In a titrator's burette a PTFE piston head slides in a 16.5 mm glass bore. This part links the head to the drive's push rod. Heights are from the head's lower face.

- The head is bored 14.4 mm wide and 8 mm deep, then tapped M6 x 1 for 11 mm more.
- An 11 x 2 mm O-ring, centred 4 mm up, has to press the head's 0.75 mm skirt outward against the glass.
- The 12 mm push rod has a T-slot across its end: a throat 4.4 mm wide and 3 mm deep, then a room 8.4 mm wide and 3 mm high.
- It hooks in sideways by hand. Axial play is 0.1 mm at most, as that is already 21 µL.
- With the drive on its lower stop, the burette's foot is 15 mm below the datum. The push rod's end must then lie below the foot, so that the burette can slide off.
- Force: 100 N either way.
- Leaked titrant wets it.
- Yearly need: 1,500.

Every feature here is round and on one axis, so the rod is turned from bar. It is 304 stainless because titrant that passes the seal runs down it.

The lower end is a button, 7.8 mm across and 2.9 mm thick, on a 4 mm neck. In the 3 mm slot that leaves the allowed 0.1 mm of play. Sideways the neck has 0.2 mm on each side, so the head can follow the glass if the push rod is slightly off its axis. The neck is the weakest section: 100 N on 12.6 mm² is 8 MPa.

The button's foot lies 22 mm below the head. That puts the push rod's end at 16 mm, 1 mm under the burette's foot, and the two slide apart.

A 14.3 mm plug fills the head's bore. Its groove has an 11.2 mm root, which leaves 1.6 mm for the 2 mm cord, so the ring is squeezed by 0.4 mm and pushes the skirt out. A relief under the M6 thread lets the plug seat flat on the PTFE, which takes the push.

CAD program (build123d, mm):

```python
"""Piston rod. Here z = 0 is the button's foot, 22 mm below the head's lower face."""

from build123d import *

SKIRT_H = 8
PISTON_RING_Z = 4
STEM = 22
PISTON_ROD = [(3.9, 0), (3.9, 2.9), (2, 2.9), (2, 6.2), (5, 6.2), (5, STEM), (7.15, STEM), *[(r, STEM + SKIRT_H + z) for r, z in ((7.15, 0), (2.3, 0), (2.3, 1.6), (3, 1.6), (3, 8.6), (2.3, 9.3))]]
PISTON_GLAND = (5.6, STEM + PISTON_RING_Z, 2.7)
SUB = Mode.SUBTRACT


def turned(profile):
    """A body of revolution from (r, z) points; a third number rounds that corner."""
    with BuildPart() as body:
        with BuildSketch(Plane.XZ) as section:
            Polygon(*[p[:2] for p in profile], align=None)
            for r, z, radius in [p for p in profile if len(p) == 3]:
                fillet(section.vertices().sort_by_distance((r, z))[0], radius)
        revolve(axis=Axis.Z)
    return body.part


def solid(profile):
    return turned([(0, profile[0][1]), *profile, (0, profile[-1][1])])


def gland(root, z, width):
    """The room that an O-ring's groove takes from a shaft."""
    return Pos(0, 0, z - width / 2) * tube(2 * root + 6, 3, width)


def tube(d, wall, length):
    return turned([(d / 2 - wall, 0), (d / 2, 0), (d / 2, length), (d / 2 - wall, length)])


with BuildPart() as rod:
    add(solid(PISTON_ROD))
    add(gland(*PISTON_GLAND), mode=SUB)

result = rod.part
```
